This wheel is the last stage of a drone's landing gear drive. It turns the axle on which both legs sit.

- The worm: steel, one right-hand start, module 0.4, pitch diameter 4.8 mm. Its axis crosses the axle's at a right angle, 6.4 mm away.
- Reduction 20:1.
- The axle: 2.5 mm across, with a flat 0.85 mm from its centre along its whole length. It slides through the wheel at assembly.
- The housing's cheeks are 3.9 mm apart, central to the worm.
- Torque at the axle: 75 N mm in use, 120 when the legs stall on a stop.
- Motion: 100° each way, at 120° a second, once or twice a flight. Greased.
- Yearly need: 100,000.

A worm slides along the teeth, so the wheel should be the softer partner that runs well on steel: free-cutting brass.

One start and 20:1 call for 20 teeth. At module 0.4 the pitch diameter is 8.0 mm, which meets the centre distance: (8.0 + 4.8)/2 = 6.4 mm. The teeth are hobbed at the worm's lead angle, atan(0.4/4.8) = 4.8°, so that they lie along its thread. They are not hollowed to fit round the worm, so the two touch at a spot near the middle of the face. They are thinned by 0.06 mm for backlash.

A width of 3.6 mm leaves 0.15 mm at each cheek. At stall the tooth takes 120/4 = 30 N. If one tooth, 0.9 mm high and 0.60 mm thick at its root, took it all at the tip, the load would spread from that spot over about 2 × 0.9 = 1.8 mm of the root: 6 × 30 × 0.9/(1.8 × 0.60²) = 250 MPa. Half-hard bar of this brass yields at about 310 MPa and carries it; annealed bar, at about 125 MPa, would not, so the wheel is cut from half-hard bar.

The bore copies the axle's D shape with 0.01 mm all round: it slides on, and the flat drives without a pin.

The model, in build123d:

```python
"""Worm wheel. Brass, with whole teeth at the worm's lead angle."""

import math
from build123d import *

AXLE_D = 2.5
AXLE_FLAT = 0.85
MODULE, TEETH, WORM_D, WHEEL_W, BACKLASH = 0.4, 20, 4.8, 3.6, 0.06


def polar(at, length, angle):
    return at[0] + length * math.cos(math.radians(angle)), at[1] + length * math.sin(math.radians(angle))


def axle_section(more=0.0, d=AXLE_D):
    """Round, with its flat toward +x."""
    with BuildSketch() as section:
        Circle(d / 2 + more)
        with Locations((AXLE_FLAT + more, 0)):
            Rectangle(AXLE_D, AXLE_D, align=(Align.MIN, Align.CENTER), mode=Mode.SUBTRACT)
    return section.sketch.face()


WHEEL_PLAY = 0.01

pitch, pressure = MODULE * TEETH / 2, math.radians(20)
base = pitch * math.cos(pressure)
involute = lambda r: math.tan(a := math.acos(min(base / r, 1))) - a
half = lambda r: math.degrees((math.pi * MODULE / 2 - BACKLASH) / (2 * pitch) + involute(pitch) - involute(r))
radii = [pitch - 1.25 * MODULE, base, pitch, pitch + MODULE]
twist = math.degrees(WHEEL_W * MODULE / WORM_D / pitch)
with BuildSketch() as teeth:
    with BuildLine():
        for k in range(TEETH):
            flank = lambda way, turn=k: [polar((0, 0), r, 360 * turn / TEETH + way * half(r) - twist / 2) for r in radii]
            rise, fall = flank(-1), flank(1)
            Line(rise[0], rise[1])
            ThreePointArc(*rise[1:])
            Line(rise[3], fall[3])
            ThreePointArc(*fall[1:])
            Polyline(fall[1], fall[0], flank(-1, k + 1)[0])
    make_face()
with BuildPart() as wheel:
    add(Pos(0, 0, -WHEEL_W / 2) * Solid.extrude_linear_with_rotation(teeth.sketch.face(), (0, 0, 0), (0, 0, WHEEL_W), twist))
    extrude(axle_section(WHEEL_PLAY), amount=WHEEL_W, both=True, mode=Mode.SUBTRACT)

result = wheel.part
```
